The front underside of an underwater vehicle's fairing has to come off for some dives. This part closes it for seabed mapping and transport. One a year; sun, seawater and knocks.

Datum: x from the middle, y aft from the cameras' tilt axis, z down from the fairing's seam.
- It continues the lower shell, whose 3 mm skin ends at y 54.75: 533 wide, two lobes 111 deep at x ±151.
- Above it, the upper cover's rim narrows to 248 wide at y -185.
- A PA12 lap is bonded inside this part's nose and stands up inside the upper cover's: 22 high, half of it on each side of the seam, and 6 thick.
- Four M4 inserts lie under the skin, 9 ahead of y 54, at 22 and 77 degrees outboard of straight down about x ±150.
- Cameras at x ±150 look down from z 41, with a 67 degree view across the diagonal. For mapping they also tilt up to 10 degrees ahead.
- The camera heads sweep radius 92 about the tilt axis.
- Lamps in the middle, y -77 to 77, must light the seabed through an opening that runs on into the shell, 195 wide at the joint.
- A hand may push the nose with 200 N.

One cover a year pays for a simple forming tool but not for a mould, so this is a formed ASA sheet, 3 in the wall; ASA stands sun. The sides have 3 degrees of draft to leave the tool. A router then cuts edges and openings.

At the cameras the skin is 100 deep, 59 from their viewpoint. Half the diagonal view is 59 x tan 33.5° = 39 there, so holes of radius 42 clear it with the cameras straight down. Tilted 10 degrees ahead, the viewpoint is at y -7, z 40, and the diagonal can reach 43.5° ahead: 7 + 48 x tan 43.5° = 53. Round holes would end at 42 and cut off the view's front corners, by up to 11. So each hole is a slot 84 wide that runs 12 further ahead, to y -54. The lamps' arch is open to the rear edge and narrows to 124 at the nose, with its front corners rounded to 22. No need calls for a slot across the nose, and there is none: one about 58 wide would leave only a three-cornered strip, about 3.5 x 4, between itself and the arch. The hand's 200 N on the middle of that strip would give 200 x 57 / 8 = 1425 N mm, over 4 x 3.5² / 24 = 2 mm³ some 700 MPa, and ASA breaks at about 50. So the skin runs whole from arch to seam, 35 high. On its middle, across the arch's 124, the hand gives 200 x 124 / 8 = 3100 N mm. The skin alone, with 35 x 3² / 6 = 52 mm³, would see 59 MPa and break; the lap behind it, with 22 x 6² / 6 = 132 mm³, carries this by itself at 23 MPa, about half of what PA12 bears. Right at the arch's edge, 25 below the lap, a hand 80 wide bends the skin with 200 x 25 / (80 x 3² / 6) = 42 MPa, still short of 50. So the cover must not be used without its lap, which is a piece of its own and not in the model below.

The joint to the shell is 1.5 wide, and so is the seam. The screw holes are 4.8 for M4, to take the scatter of a formed skin. The hand's 200 N acts about 230 ahead of the screws: 46 N m, which over pairs 79 apart in height is 290 N a screw, or 290 / (4 x 3) = 24 MPa of bearing.

The model, in FreeCAD:

```python
"""Lower bow cover."""

import math
import FreeCAD as App
import Part
from FreeCAD import Vector

BASELINE = 300
HULL_X = BASELINE / 2
UP = Vector(0, 0, 1)
AFT = Vector(0, 1, 0)
BOTH = (-1, 1)


SKIN, SEAM_GAP, SKIRT, SHELL_DRAFT, LOBE_R = 3, 1.5, 8, 3, 135
FAIRING = [  # y, half width, crest's x, crest's height, valley's depth
    (-185, 124, 120, 5, 0),
    (-183, 142, 122, 16, 0),
    (-177, 161, 125, 29, 1),
    (-166, 180, 129, 42, 3),
    (-150, 197, 133, 53, 5),
    (-128, 213, 138, 64, 8),
    (-102, 226, 142, 74, 11),
    (-72, 237, 146, 83, 14),
    (-38, 247, 148, 92, 18),
    (0, 256, 150, 100, 21),
    (40, 264, 151, 108, 25),
    (80, 271, 152, 116, 29),
    (120, 278, 153, 124, 33),
    (160, 284, 153, 130, 36),
    (205, 288, 153, 135, 39),
    (250, 288, 153, 135, 39),
    (310, 288, 153, 135, 39),
    (370, 288, 153, 135, 39),
    (430, 288, 153, 135, 39),
    (485, 288, 153, 135, 39),
    (535, 288, 153, 135, 39),
    (585, 287, 153, 134, 37),
    (635, 284, 152, 131, 34),
    (685, 277, 150, 123, 28),
    (730, 267, 147, 113, 22),
    (772, 254, 143, 100, 16),
    (810, 238, 138, 86, 10),
    (843, 219, 133, 71, 6),
    (871, 198, 128, 55, 3),
    (893, 175, 123, 39, 1),
    (906, 153, 119, 25, 0),
    (913, 132, 116, 12, 0),
    (915, 119, 115, 4, 0),
]
LOBE_ANGLES = (0, 12, 27, 43, 59, 75, 90)
VALLEY = [(0.84, 0.06), (0.7, 0.24), (0.58, 0.52), (0.48, 0.84), (0.38, 1), (0.26, 0.86), (0.13, 0.62), (0, 0.52)]  # shares of the crest's x and of the valley's depth
BOW_Y = 54  # ahead of this joint each shell has a cover, which opens the whole arc of cameras and lamps; it lies between their view and the nose floats
BOW_TAB_ANGLES = (22, 77)  # outboard of a lobe's crest
BOW_SCREW = -9  # from the joint, aft
BOW_HOLE = 4.8
VIEW_HOLE, ARCH_CORNER = 84, 22
VIEW_AHEAD = 12  # the view holes are slots that run on ahead, for cameras tilted by 10 degrees
ARCH = [(99, 70), (88, -50), (62, -171)]  # right half in plan, from the rear edge to the brow


def mirrored(half):
    return half + [(-x, y) for x, y in half[::-1] if x]


def fairing_section(row):
    """Points over the shell from rim to rim: skirt, lobe, valley, hump, valley, lobe, skirt. The lobes are round amidships and fuller toward the ends."""
    y, half, crest, high, deep = row
    lean, power = math.tan(math.radians(SHELL_DRAFT)), 2 / (2 + min((LOBE_R - high) / 100, 0.3))
    right = [(half + SKIRT * lean, -SKIRT)]
    for angle in map(math.radians, LOBE_ANGLES):
        across, rise = abs(math.cos(angle)) ** power, math.sin(angle) ** power
        right.append((crest + (half - crest) * across * (1 - lean * rise * across), high * rise))
    right += [(crest * share, high - deep * drop) for share, drop in VALLEY]
    return [Vector(x, y, z) for x, z in right + [(-x, z) for x, z in right[-2::-1]]]


def tangent(points, k):
    before, after = points[k] - points[max(k - 1, 0)], points[min(k + 1, len(points) - 1)] - points[k]
    if 0 < k < len(points) - 1:
        return before * (after.Length / before.Length) + after * (before.Length / after.Length)
    return before + after


def fairing_body(wall=0):
    """The shell's outer body, dome up; with a wall, the room inside it."""
    grid = [fairing_section(row) for row in FAIRING]
    middle, run, sections = grid[len(grid) // 2], [0.0], []
    for a, b in zip(middle, middle[1:]):
        run.append(run[-1] + (b - a).Length ** 0.5)
    for i, points in enumerate(grid):
        if wall and i in (0, len(grid) - 1):
            points = [p + Vector(0, -wall if i else wall, 0) for p in points]
        elif wall:
            points = [p + tangent(points, j).cross(tangent([g[j] for g in grid], i)).normalize() * wall for j, p in enumerate(points)]
        rims = [Vector(p.x, p.y, -SKIRT - bool(wall)) for p in (points[0], points[-1])]
        spline = Part.BSplineCurve()
        spline.interpolate(Points=[rims[0], *points[1:-1], rims[1]], Parameters=run)
        sections.append(Part.Wire([spline.toShape(), Part.makeLine(rims[1], rims[0])]))
    return Part.makeLoft(sections, True, False, False, 8)


def arch_opening():
    points = [Vector(x, y, 0) for x, y in mirrored(ARCH)]
    prism = Part.Face(Part.makePolygon(points + points[:1])).extrude(UP * (2 * LOBE_R))
    corners = [e for e in prism.Edges if e.BoundBox.ZLength > 1 and e.CenterOfMass.y < ARCH[0][1] - 1]
    return prism.makeFillet(ARCH_CORNER, corners)


def view_opening(x):
    r = VIEW_HOLE / 2
    right, left = Vector(x + r, 0, 0), Vector(x - r, 0, 0)
    front_right, front_left = Vector(x + r, -VIEW_AHEAD, 0), Vector(x - r, -VIEW_AHEAD, 0)
    slot = Part.Wire([
        Part.Arc(right, Vector(x, r, 0), left).toShape(),
        Part.LineSegment(left, front_left).toShape(),
        Part.Arc(front_left, Vector(x, -VIEW_AHEAD - r, 0), front_right).toShape(),
        Part.LineSegment(front_right, right).toShape(),
    ])
    return Part.Face(slot).extrude(UP * (2 * LOBE_R))


def bow_holes(body):
    """Screw holes square to the shell's skin, along the joint with its bow cover."""
    skin, holes = max(body.Faces, key=lambda f: f.Area), []
    for side in BOTH:
        for angle in map(math.radians, BOW_TAB_ANGLES):
            start = Vector(side * HULL_X, BOW_Y, 0)
            ray = Part.makeLine(start, start + Vector(side * math.sin(angle), 0, math.cos(angle)) * (2 * LOBE_R))
            point = max((v.Point for v in skin.section(ray).Vertexes), key=lambda p: p.z)
            normal = skin.normalAt(*skin.Surface.parameter(point))
            aft = (AFT - normal * normal.y).normalize()
            holes.append(Part.makeCylinder(BOW_HOLE / 2, 3 * SKIN, point + normal * SKIN + aft * BOW_SCREW, normal * -1))
    return holes


body = fairing_body()
shell = body.cut(fairing_body(SKIN))

# the part of the shell ahead of the joint and above the seam
front = Part.makeBox(800, 300 + BOW_Y - SEAM_GAP / 2, 2 * LOBE_R, Vector(-400, -300, SEAM_GAP / 2))
cover = shell.common(front)

openings = [arch_opening()] + [view_opening(side * HULL_X) for side in BOTH] + bow_holes(body)
for opening in openings:
    cover = cover.cut(opening)

result = cover
Part.show(result)
```
